Needed 100,000 times a year, this arm swings a belt pulley on a 25 mm shaft, through two pressed bushes 28 mm across and 20 mm long; heights run from the engine face, angles anticlockwise from the front, with the arm locked toward 180°. The pulley's 6203 bearing stands 81 mm from the pivot, its back at height 81 mm, clamped with 20 kN by an M10 × 30 bolt and loaded with 550 N at 85.5 mm; a thrust washer bears at 69 mm, a 36.3 mm damping sleeve rubs between 10 and 31 mm, and inside the hub's mouth a 30 mm boss and collar round the shaft reach up to 15.5 mm. A spring of 7 mm wire ends at radius 26.5 mm, 210°, height 49.8 mm, its 25 mm leg pointing to 120° and pushing outward with 1.8 kN; base stops at 67° (top 49.5 mm) and 239° (top 48.5 mm) allow 20° forward and 12° back, a 4 mm pin enters at radius 41 mm, 229°, and a size 60 six-lobed bit applies 80 N m beside two 72 mm pulleys, one on each axis.

The arm joins a long hub, a bearing post, two stops and a tool socket, so it is die cast in aluminium A380. The body is 19 mm deep with 4 mm walls and a 4 mm front plate. It is open behind, where ribs back the spring's leg and the pin.

Machining is kept to the fits. One 27.97 mm bore seats both bushes, and the 36 mm track for the sleeve is cut true. The post is 17.01 mm across, with a 24 mm shoulder. The bearing's 0.6 mm corner leaves contact from 18.2 mm outward, so the shoulder takes the clamp at 20,000 / (π/4 × (24² − 18.2²)) = 104 MPa. The bolt passes clear through the thin post and grips 16.5 mm of thread, nearly all of it in the thicker boss below.

Two lugs hang from the body to meet the stops. The back one reaches 40 mm out and bears on about 13.4 mm². With 39 of the 80 N m held by the spring, it sees 82 MPa. The socket lies 60 mm out at 223°, where a bit clears both pulleys.

The part in CadQuery (millimetres):

```python
"""Arm. z runs along the pivot toward the pulleys; z = 0 lies 5.5 mm in front of the engine face, so a height from that face is z + 5.5."""

import math
import cadquery as cq

ARM_L = 81  # pivot to tip pulley
FREE_SWING, BACK_SWING = 20, 12  # from the pinned place to each stop
DRAFT, STEEP_DRAFT, CORE_DRAFT, PAD_DRAFT = 1.5, 1, 2, 15
EDGE_R, CHAMFER = 0.8, 0.5
ROLL = 20
PULLEY_D = 72
BEARING_BORE = 17
BEARING_W = 12
BEARING_Z = 75.5
SHIELD_Z = BEARING_Z + BEARING_W
BOLT_D = 10
BOLT_HOLE = 10.5
WIRE_D, COIL_R, COIL_PITCH, COILS = 7, 26.5, 9, 4
COIL_Z = 8.3  # middle of the wire where the first coil starts
COIL_TOP = COIL_Z + COILS * COIL_PITCH
LEG_ANGLE, LEG_L = 210, 25  # both legs leave the coils here
LEG_SEAT, LEG_BEARS = COIL_R + WIRE_D / 2, LEG_L - 3
BASE_R = 31.5
FINGER_ANGLE = 67
LOCK_FLANK = 239
BOSS_D = 30
ARM_BACK, ARM_PARTING, ARM_FRONT, ARM_WALL = 44, 51, 63, 4
ARM_PLATE = ARM_FRONT - ARM_WALL
CUP_R, TIP_R, RIM_R = 28.3, 11, BASE_R
RIM_BLEND, SIDE_BLEND, PARTING_STEP = 1.8, 8, 0.15
ARM_RIB_W, PIN_BOSS_R, ABUTMENT_L, ABUTMENT_Z, BED_SPAN = 5.5, 4.5, 14, 37.5, 165
LUG_R, LUG_Z, LUG_ANGLE = 38.8, 38.5, FINGER_ANGLE - FREE_SWING
LUG_W, LUG_TIP_W, LUG_BLEND = 10, 4.5, 1.2
BACK_LUG_R, BACK_LUG_W, BACK_LUG_TIP_W = 40, 15, 10  # its stop face is as wide as the arm's side wall
TIE_R, TIE_ANGLE, TIE_L = 37, 245, 20
EAR_R, EAR_T = 38.5, 2.5
EAR_FROM, EAR_TO, EAR_OUT = LUG_ANGLE - 5, 18, -16  # its arc, and where it runs out into the rim
SOCKET_R, SOCKET_ANGLE, SOCKET_BOSS_R = 60, 223, 12
SOCKET_A, SOCKET_B, FLUTE_R, SOCKET_TURN = 13.6, 9.8, 2.4, 45  # for a hexalobular bit, ISO 10664 no. 60
MARKS = [((31.8, 14, ARM_PARTING), 6), ((-38.5, -26, ARM_FRONT), 7), ((-31, 11.5, ARM_FRONT), 7)]  # ejector pads
MARK_DEPTH = 0.25
HUB_D, HUB_Z, HUB_MOUTH_D, BORE_Z = 36, 4.5, BOSS_D + 1, 11
ARBOR_R, ARBOR_Z, ARBOR_RIBS, ARBOR_RIB_W = 21.2, 26.5, 6, 2.5
HORN_W, HORN_H = 4.2, 3  # backs the last coil against the push on its leg
CORE_R, CORE_W, CORE_SPAN = 21.9, 5.4, 34
THRUST_D, THRUST_Z = 42, 63.5
GUARD_D, GUARD_T, GUARD_Z = 43, 2.5, 73  # cup behind the tip bearing
SHOULDER_D, POST_D, POST_Z = 24, BEARING_BORE + 0.01, SHIELD_Z - 0.5  # seat for the 6203
POST_CORE_D, POST_CORE_Z, POST_THREAD_Z = 12, 61, BEARING_Z + 2
BUSH_D = 28
HOT_FIT = 0.03  # off the bushes' seat, so that the aluminium still grips them at 120 C
BUSH_SEAT_D = BUSH_D - HOT_FIT
PIN_HOLE = 4.3
PIN_R = 41
PIN_ANGLE = 229


def polar(r, angle):
    return cq.Vector(r * math.cos(math.radians(angle)), r * math.sin(math.radians(angle)), 0)


def lean(height, angle):
    return height * math.tan(math.radians(angle))


TIP, SOCKET, PIN = cq.Vector(-ARM_L, 0, 0), polar(SOCKET_R, SOCKET_ANGLE), polar(PIN_R, PIN_ANGLE)


def level(z, turn=0):
    return cq.Workplane("XY", origin=(0, 0, z)).transformed(rotate=(0, 0, turn))


def spun(body, angle):
    return body.rotate((0, 0, 0), (0, 0, 1), angle)


def edge_at(body, r, angle, z):
    at = polar(r, angle)
    return body.edges(cq.selectors.NearestToPointSelector((at.x, at.y, z)))


def tapered(outline, height, angle):
    """The solid from a level wire up or down by height, drawn in by the angle. Sharp corners stay sharp."""
    end = outline.offset2D(-lean(abs(height), angle), "intersection")[0]
    return cq.Workplane(obj=cq.Solid.makeLoft([outline, end.moved(cq.Location((0, 0, height)))]))


def turned(points):
    """The solid of a half section about the z axis: (r, z), or (r, z, radius) at a rounded corner."""
    section = cq.Sketch().polygon([p[:2] for p in points + points[:1]])
    for r, z, radius in (p for p in points if len(p) == 3):
        section = section.vertices(cq.selectors.NearestToPointSelector((r, z, 0))).fillet(radius).reset()
    return cq.Workplane("XZ").placeSketch(section).revolve(360, (0, 0, 0), (0, 1, 0))


def along_coil(section, start, span):
    """A section (r, height over the wire's middle) swept along the spring, from start degrees after its first coil begins."""
    path = cq.Wire.makeHelix(COIL_PITCH, COIL_PITCH * span / 360, COIL_R, lefthand=True)
    body = cq.Workplane("XZ").polyline(section).close().sweep(path, isFrenet=True)
    return spun(body, LEG_ANGLE - start).translate((0, 0, COIL_Z + COIL_PITCH * start / 360))


def arm_plan(z, inset):
    """Straight sides round the spring cup, the tip and the socket's boss."""
    rounds = [(cq.Vector(0, 0, 0), CUP_R - inset), (TIP, TIP_R - inset), (SOCKET, SOCKET_BOSS_R - inset)]
    ways = [math.degrees(math.atan2((b - a).y, (b - a).x) - math.acos((r - s) / (b - a).Length)) for (a, r), (b, s) in zip(rounds, rounds[1:] + rounds)]
    plan = level(z)
    for k, (at, r) in enumerate(rounds):
        start, span = ways[k - 1], (ways[k] - ways[k - 1]) % 360
        first, middle, last = [at + polar(r, start + span * part) for part in (0, 0.5, 1)]
        plan = plan.lineTo(first.x, first.y) if k else plan.moveTo(first.x, first.y)
        plan = plan.threePointArc(middle, last)
    return plan.close()


def arm_pockets():
    depth = ARM_PLATE - ARM_BACK
    pockets = arm_plan(ARM_BACK, ARM_WALL).extrude(depth, taper=CORE_DRAFT)
    for at, angle, r in ((0, 0, CUP_R), (ARM_L, 180, TIP_R + 1), (SOCKET_R, SOCKET_ANGLE, SOCKET_BOSS_R - 1), (PIN_R, PIN_ANGLE, PIN_BOSS_R)):
        boss = turned([(0, ARM_BACK), (r, ARM_BACK), (r + lean(depth, CORE_DRAFT), ARM_PLATE), (0, ARM_PLATE)])
        pockets = pockets.cut(spun(boss.translate((at, 0, 0)), angle))
    ribs = [  # through the pin's boss, and behind the spring's leg
        (PIN_ANGLE, PIN_R, 0, 76, ARM_RIB_W),
        (LEG_ANGLE, 50, -LEG_BEARS, 76, ARM_RIB_W),
        (TIE_ANGLE, TIE_R, 0, ARM_RIB_W, TIE_L),  # ties the back stop to the pin's boss
    ]
    for angle, x, y, length, width in ribs:
        pockets = pockets.cut(tapered(level(ARM_PLATE, angle).moveTo(x, y).rect(length, width).val(), -depth, CORE_DRAFT))
    return pockets.edges().filter(lambda e: e.Center().z > ARM_BACK + 1).fillet(1)


def stop_lug(face, way, r, width, tip):
    """Hangs from the rim. Its stop face lies at the angle face, and it slopes away anticlockwise (way 1) or clockwise (-1)."""
    foot = lean(ARM_PARTING - LUG_Z, STEEP_DRAFT)
    ring = turned([(RIM_R - 1, ARM_PARTING), (RIM_R - 1, ARM_BACK), (RIM_R + 1, ARM_BACK), (RIM_R + 1.5, LUG_Z, 1.2), (r - foot, LUG_Z, 1.2), (r, ARM_PARTING)])
    side = [(0, ARM_PARTING), (foot, LUG_Z), (tip, LUG_Z), (width, ARM_PARTING - EAR_T), (width + 0.1, ARM_PARTING)]
    slab = cq.Workplane("YZ").polyline([(way * across, z) for across, z in side]).close().extrude(50)
    lug = spun(ring, 180).intersect(slab)  # the ring's seam lies on the far side
    stop = lug.faces("<Y" if way > 0 else ">Y")
    lug = stop.edges().filter(lambda e: e.Center().z < ARM_BACK - 1 or math.hypot(e.Center().x, e.Center().y) > r - 1).fillet(EDGE_R)
    return spun(lug, face)


def socket():
    """Takes the bit with which the fitter winds the arm back."""
    def lobes(grow):
        return (
            cq.Sketch()
            .circle(SOCKET_A / 2 + grow)
            .parray(SOCKET_B / 2 + FLUTE_R, 0, 360, 6)
            .circle(FLUTE_R - grow, mode="s")
            .reset()
            .vertices()
            .fillet(1.1 + grow)
            .reset()
        )

    height = ARM_FRONT - ARM_PARTING
    front = level(ARM_PARTING).placeSketch(lobes(0), lobes(lean(height, DRAFT)).moved(cq.Location((0, 0, height)))).loft()
    back = turned([(0, ARM_BACK), (SOCKET_A / 2 + 0.6, ARM_BACK), (SOCKET_A / 2 + 0.2, ARM_PARTING), (0, ARM_PARTING)])
    return spun(front.union(back), SOCKET_TURN).translate(SOCKET)


def behind_parting():
    """The parting line steps up to the arm's front round the tip, behind the cup."""
    body = turned([(0, -20), (200, -20), (200, ARM_PARTING), (GUARD_D / 2 + 6, ARM_PARTING), (GUARD_D / 2 + 4, ARM_FRONT), (0, ARM_FRONT)])
    return spun(body, 180).translate(TIP)


def hub():
    """A machined track where the damper rubs; further forward, ribs guide the coils and keep the damper in place."""
    r = HUB_D / 2
    [plan] = (
        cq.Sketch()
        .circle(r + 0.7)
        .parray(ARBOR_R - 3, 0, 360, ARBOR_RIBS)
        .rect(6, ARBOR_RIB_W)
        .reset()
        .clean()
        .vertices()
        .fillet(EDGE_R)
        .reset()
    )
    arbor = spun(tapered(plan.outerWire(), ARM_BACK - ARBOR_Z, -STEEP_DRAFT), LEG_ANGLE).translate((0, 0, ARBOR_Z))
    horn = level(ARM_BACK, LEG_ANGLE).rect(COIL_R - WIRE_D / 2 + 0.2, HORN_W, centered=(False, True))
    track = turned([(0, HUB_Z), (r - CHAMFER, HUB_Z), (r, HUB_Z + CHAMFER), (r, ARBOR_Z), (0, ARBOR_Z)])
    return arbor.union(tapered(horn.val(), -HORN_H, CORE_DRAFT)).union(track)


def hub_cores():
    pitch = 360 / ARBOR_RIBS
    inner, outer = CORE_R - CORE_W / 2, CORE_R + CORE_W / 2
    core = (
        level(ARM_BACK, (pitch - CORE_SPAN) / 2)
        .moveTo(outer, 0)
        .threePointArc(polar(outer, CORE_SPAN / 2), polar(outer, CORE_SPAN))
        .threePointArc(polar(CORE_R, CORE_SPAN) + polar(CORE_W / 2, CORE_SPAN + 90), polar(inner, CORE_SPAN))
        .threePointArc(polar(inner, CORE_SPAN / 2), (inner, 0))
        .threePointArc((CORE_R, -CORE_W / 2), (outer, 0))
        .close()
        .extrude(ARM_PLATE - ARM_BACK, taper=CORE_DRAFT)
        .faces(">Z")
        .edges()
        .fillet(1)
    )
    return [spun(core, LEG_ANGLE + k * pitch) for k in range(ARBOR_RIBS)]


def arm_body():
    """Drafted both ways from the parting line, which shows as a small step along the side."""
    plan = arm_plan(ARM_FRONT, -lean(ARM_FRONT - ARM_PARTING, DRAFT))
    back = tapered(plan.val(), ARM_BACK - ARM_FRONT, DRAFT).intersect(behind_parting())
    back = back.union(turned([(0, ARM_BACK), (RIM_R - lean(ARM_PARTING - ARM_BACK, DRAFT), ARM_BACK), (RIM_R, ARM_PARTING), (0, ARM_PARTING)]))
    back = edge_at(back, RIM_R, 130, (ARM_BACK + ARM_PARTING) / 2).fillet(SIDE_BLEND)

    body = arm_plan(ARM_PARTING, PARTING_STEP).extrude(ARM_FRONT - ARM_PARTING, taper=DRAFT).faces(">Z").edges().fillet(EDGE_R)
    body = body.union(back)
    body = body.union(turned([(0, ARM_BACK), (RIM_R - 1, ARM_BACK), (RIM_R - 1, ARM_PARTING), (CUP_R - 0.3, ARM_PARTING, RIM_BLEND), (CUP_R - 0.4, ARM_PLATE), (0, ARM_PLATE)]))

    # the ear that backs the lug
    start = polar(EAR_R, EAR_FROM)
    ear = (
        level(ARM_PARTING)
        .moveTo(start.x, start.y)
        .threePointArc(polar(EAR_R, (EAR_FROM + EAR_TO) / 2), polar(EAR_R, EAR_TO))
        .tangentArcPoint(polar(RIM_R - 1, EAR_OUT), relative=False)
        .lineTo(0, 0)
        .close()
    )
    return body.union(tapered(ear.val(), -EAR_T, STEEP_DRAFT))


def spring_seat():
    """What the arm leaves free for the spring: a helical bed for the last coil, and a slot for the leg."""
    over, inside = WIRE_D / 2, COIL_R - WIRE_D / 2
    bed = along_coil([(inside - 0.3, -over), (RIM_R + 0.9, -over), (RIM_R + 0.7, over), (inside - 0.1, over)], COILS * 360 - BED_SPAN, BED_SPAN)
    depth, end = over + 0.1, -LEG_L - 1
    seat = LEG_SEAT - lean(depth, CORE_DRAFT)
    slot = (
        level(COIL_TOP + depth, LEG_ANGLE)
        .polyline([(inside - 0.05, 1), (inside - 0.05, -3), (inside - 6, end + 10), (inside - 0.5, end), (seat, end), (seat, 1)])
        .close()
    )
    return [bed, tapered(slot.val(), ABUTMENT_Z - COIL_TOP - depth, -CORE_DRAFT)]


def bearing_post():
    """Carries the tip pulley's 6203, inside a cup that keeps grit from its rear seal."""
    guard, shoulder, post, floor = GUARD_D / 2, SHOULDER_D / 2, POST_D / 2, ARM_FRONT + 0.5
    return turned([(0, ARM_FRONT - GUARD_T), (guard, ARM_FRONT - GUARD_T), (guard + 0.3, ARM_FRONT), (guard, GUARD_Z), (guard - GUARD_T + 0.5, GUARD_Z),
                   (guard - GUARD_T, floor, 1.5), (shoulder + 0.5, floor, 1.5), (shoulder, BEARING_Z), (post, BEARING_Z),
                   (post, POST_Z - CHAMFER), (post - CHAMFER, POST_Z), (0, POST_Z)])


def post_hole():
    """The bolt passes clear through the thin post; its thread lies in the thick boss under the bearing's shoulder."""
    return turned([(0, ARM_BACK), (POST_CORE_D / 2 + 1, ARM_BACK), (POST_CORE_D / 2, POST_CORE_Z, 0.6), (BOLT_D / 2, POST_CORE_Z),
                   (BOLT_D / 2, POST_THREAD_Z), (BOLT_HOLE / 2, POST_THREAD_Z), (BOLT_HOLE / 2, POST_Z), (0, POST_Z)])


def hub_bore():
    """One seat for both bushes, with a lead-in at each end."""
    seat, mouth = BUSH_SEAT_D / 2, HUB_MOUTH_D / 2
    return turned([(0, HUB_Z), (mouth + 0.3, HUB_Z), (mouth, BORE_Z), (seat + lean(1, 20), BORE_Z), (seat, BORE_Z + 1),
                   (seat, THRUST_Z - CHAMFER), (seat + CHAMFER, THRUST_Z), (0, THRUST_Z)])


arm = arm_body().union(stop_lug(LUG_ANGLE, -1, LUG_R, LUG_W, LUG_TIP_W))
arm = edge_at(arm, RIM_R, LUG_ANGLE, (ARM_BACK + ARM_PARTING) / 2).fillet(LUG_BLEND)
arm = arm.union(stop_lug(LOCK_FLANK + BACK_SWING, 1, BACK_LUG_R, BACK_LUG_W, BACK_LUG_TIP_W))  # the back stop
# keeps that stop clear of the pockets
arm = arm.cut(arm_plan(LUG_Z, ARM_WALL - 0.4).extrude(ARM_BACK - LUG_Z, taper=CORE_DRAFT))
pulley_side = level(ARM_PARTING, ROLL).moveTo(0, -(PULLEY_D + BACK_LUG_W) / 2).rect(PULLEY_D, BACK_LUG_W)
arm = arm.cut(tapered(pulley_side.val(), LUG_Z - ARM_PARTING, -STEEP_DRAFT))
arm = arm.cut(arm_pockets())
arm = arm.union(hub())
for core in hub_cores():
    arm = arm.cut(core)
# the leg's abutment
abutment = (
    level(ARM_BACK, LEG_ANGLE)
    .moveTo(LEG_SEAT + ABUTMENT_L / 3, -LEG_BEARS)
    .rect(ABUTMENT_L, ARM_RIB_W - 2 * lean(ARM_PLATE - ARM_BACK, CORE_DRAFT))
)
arm = arm.union(tapered(abutment.val(), ABUTMENT_Z - ARM_BACK, CORE_DRAFT))
for room in spring_seat():
    arm = arm.cut(room)
arm = arm.union(level(ARM_FRONT).circle(THRUST_D / 2).extrude(THRUST_Z - ARM_FRONT, taper=PAD_DRAFT))
arm = arm.union(bearing_post().translate(TIP)).cut(post_hole().translate(TIP))
arm = arm.cut(hub_bore())
arm = arm.cut(socket())
arm = arm.cut(level(ARM_BACK).moveTo(PIN.x, PIN.y).circle(PIN_HOLE / 2).extrude(ARM_FRONT - ARM_BACK))
for at, d in MARKS:
    mark = turned([(0, -MARK_DEPTH), (d / 2 - 0.1, -MARK_DEPTH), (d / 2 + 0.1, MARK_DEPTH), (0, MARK_DEPTH)])
    arm = arm.cut(mark.translate(at))

result = arm
```
